A closed carrier for laboratory microplates needs a front door that a station's keys unlock and take away; 30 are made a year. It closes a frame opening of 362 x 306 mm with 16 mm corners, 18 mm deep, and a 2 mm clear sheet covers its front. From the door's centre, two latch discs of 76 mm diameter turn on 8 mm stems at (±135, 0). Each drives one bar up and one down, 33 mm wide and 4 thick. Across each bar, 146 mm above or below the door's centre, lies a keeper of 58 x 10 mm, 1.5 thick, on two screws 46 mm apart. A ball plunger, 5 mm across and 6 long, bears on the back of each disc 35 mm to the right of its stem. The station's locating pins need holes 9 mm wide and 8 deep at (-58, 105) and (58, -105). A foam seal behind the door pushes out with about 50 N.

Sixteen millimetres of door and two of cover fill the 18 mm frame flush. The door is milled from ABS sheet, which at this number needs no mould and carries all the latch seats in one piece.

It measures 361 x 305 mm, leaving 0.5 mm all round, and a 2 mm chamfer on the back edge leads it into the frame.

The bars run in channels 33.6 mm wide that open at the top and bottom edges. Under them 5 mm of floor remains, bored for the stems. Round each stem a recess of 40 mm radius clears the disc. It stops short on one side, where a land keeps the door 9.4 mm thick, so the plunger's 6 mm hole still has 3.4 mm beneath it.

Elsewhere, pockets of the same 6.6 mm depth leave slanting ribs that support the cover. Eight pilot holes take its screws.

The part in CadQuery (millimetres):

```python
"""Door, lying on its back. The origin is the centre of its back face; x runs to the right, y to its top edge and z out of its front."""

import cadquery as cq

SIDES = (1, -1)


def four(x, y):
    return [(i * x, j * y) for j in SIDES for i in SIDES]


def pairs(*points):
    return [(s * x, y) for x, y in points for s in SIDES]


def about(centres, pattern):
    return [(x + u, y + v) for x, y in centres for u, v in pattern]


CARRIER = (380, 324)
CARRIER_R = 25
FRAME_W = 9
DOOR, DOOR_T, DOOR_LEAD = (CARRIER[0] - 2 * FRAME_W - 1, CARRIER[1] - 2 * FRAME_W - 1), 16, 2
DOOR_SCREWS = four(172.5, 135) + four(172.5, 30)
DOOR_GRIP = (104, 8)
DOOR_GRIP_Y = -138
REGISTERS, REGISTER = [(-58, 105), (58, -105)], (9, 8)  # for the two pins of a station's door opener, after SEMI E62
KEEPER = (58, 10, 1.5)
KEEPER_Y = 146
KEEPER_HOLES = pairs((23, 0))
LATCH_X = 135
CAM_D = 76
BAR_W = 33
LATCH_FLOOR = 5
BAR_T = 4
DETENT_R = 35
DETENT_LAND = 30.5
PLUNGER = (5, 6)


def drill(points, z, d, depth):
    return cq.Workplane("XY", origin=(0, 0, z)).pushPoints(points).circle(d / 2).extrude(-depth)


LATCHES = pairs((LATCH_X, 0))
RIB_FLOOR = LATCH_FLOOR + BAR_T + 0.4
PLUNGERS = about(LATCHES, [(DETENT_R, 0)])

door = (
    cq.Workplane("XY")
    .rect(*DOOR)
    .extrude(DOOR_T)
    .edges("|Z")
    .fillet(CARRIER_R - FRAME_W - 0.5)
    .faces("<Z")
    .edges()
    .chamfer(DOOR_LEAD)
)

land = (  # a land for the plunger
    cq.Workplane("XY")
    .box(CAM_D, CAM_D, DOOR_T, centered=(False, True, False))
    .translate((DETENT_LAND, 0, 0))
)
latch = (
    cq.Workplane("XY")
    .circle(CAM_D / 2 + 2)
    .extrude(DOOR_T)
    .cut(land)
    .edges("|Z and >X")
    .fillet(3.5)
    .union(cq.Workplane("XY").box(BAR_W + 0.6, CARRIER[1], DOOR_T, centered=(True, True, False)))
)
for x, y in LATCHES:
    door = door.cut(latch.translate((x, y, LATCH_FLOOR)))

# pockets between the slanting ribs
pockets = cq.Workplane("XY", origin=(0, 0, RIB_FLOOR)).pushPoints(LATCHES).circle(CAM_D / 2 + 2)
for i, j in four(1, 1):
    for y in range(52, 130, 18):
        pockets = pockets.pushPoints([(i * (LATCH_X - 40), j * (y + 2))]).slot2D(42, 11, -i * j * 30)
        pockets = pockets.pushPoints([(i * (LATCH_X + 30), j * (y - 2))]).slot2D(21, 11, i * j * 30)
    for y, length in ((9, 20), (29, 26)):
        x = LATCH_X - 50 - (26 - length) / 2
        pockets = pockets.pushPoints([(i * x, j * y)]).slot2D(length, 11, -i * j * y)
pockets = pockets.pushPoints([(0, DOOR_GRIP_Y)]).slot2D(*DOOR_GRIP).extrude(DOOR_T)

keepers = (
    cq.Workplane("XY", origin=(0, 0, RIB_FLOOR))
    .pushPoints(four(LATCH_X, KEEPER_Y + 6))
    .rect(KEEPER[0] + 6, KEEPER[1] + 14)
    .extrude(DOOR_T)
    .edges("|Z")
    .fillet(3.5)
)

result = (
    door.cut(pockets)
    .cut(keepers)
    .cut(drill(LATCHES, LATCH_FLOOR, 8.2, LATCH_FLOOR))
    .cut(drill(about(four(LATCH_X, KEEPER_Y), KEEPER_HOLES), RIB_FLOOR, 2.3, RIB_FLOOR))
    .cut(drill(PLUNGERS, RIB_FLOOR, PLUNGER[0] + 0.1, PLUNGER[1]))
    .cut(drill(DOOR_SCREWS, DOOR_T, 2.3, 9))
    .cut(drill(REGISTERS, DOOR_T, *REGISTER))
)
```
